Two small servo motors in a robot's forearm each drive a toothed belt. Each needs a carrier that lets the belt be tensioned and then holds.

Datum: motor axis; x along the belt (mm).

- Motor, from below: pilot Ø50 × 3, four M5 holes on Ø70 at 45°, flange 7 thick, 60 square.
- Forearm: flat web with a motor window 70 wide; M4 threads at 56 along x and 82 across; recess 96 wide.
- The pulley's hub starts 7 above the web.
- Belt pull at peak: 47 N, plus pretension.
- Centre distance adjustable by at least 1.2 either way.
- Two per arm, 600 a year.

The carrier bridges the window and slides on the web, so a flat plate is enough. I laser it from 5 mm S235 and zinc it. Steel lets the M5 motor screws hold in threads cut straight into the plate, without loose nuts in the recess. The 5 mm leaves 2 mm under the hub.

The plate is 80 × 94 mm: 12 mm bears on the web each side of the window, and 1 mm is free on each side in the recess. A Ø50.4 hole takes the motor's pilot.

Four slots at 56 × 82 are 4.5 mm wide and 3 mm long between centres, which moves the motor 1.5 mm either way. They run along the belt, so the plate pulls straight. It is symmetrical and serves both motors.

CAD program (CadQuery, mm):

```python
"""Tension plate."""

import cadquery as cq

CLEAR = {3: 3.4, 4: 4.5, 5: 5.5, 6: 6.6, 8: 9, 10: 11, 12: 13.5}


class SmallMotor:
    """The small servo motor. z = 0 is its flange's face, the shaft looks up."""
    pilot, screw = 50, 5
    bolts = (70 / 2, 45, 360, 4)  # radius, start angle, sweep, count


PILOT_SLOT = SmallMotor.pilot + 0.4
TENSION = 3
MOTOR_PLATE, MOTOR_PLATE_T, MOTOR_PLATE_SCREWS = (80, 94), 5, (56, 82)


def make_tension_plate():
    """Carries a wrist motor, and slides to tension its belt"""
    return (
        cq.Workplane("XY")
        .rect(*MOTOR_PLATE)
        .extrude(MOTOR_PLATE_T)
        .edges("|Z")
        .fillet(5)
        .faces(">Z")
        .workplane(origin=(0, 0, MOTOR_PLATE_T))
        .hole(PILOT_SLOT)
        .polarArray(*SmallMotor.bolts)
        .hole(SmallMotor.screw)
        .rarray(*MOTOR_PLATE_SCREWS, 2, 2)
        .slot2D(TENSION + CLEAR[4], CLEAR[4])
        .cutThruAll()
    )


result = make_tension_plate()
```
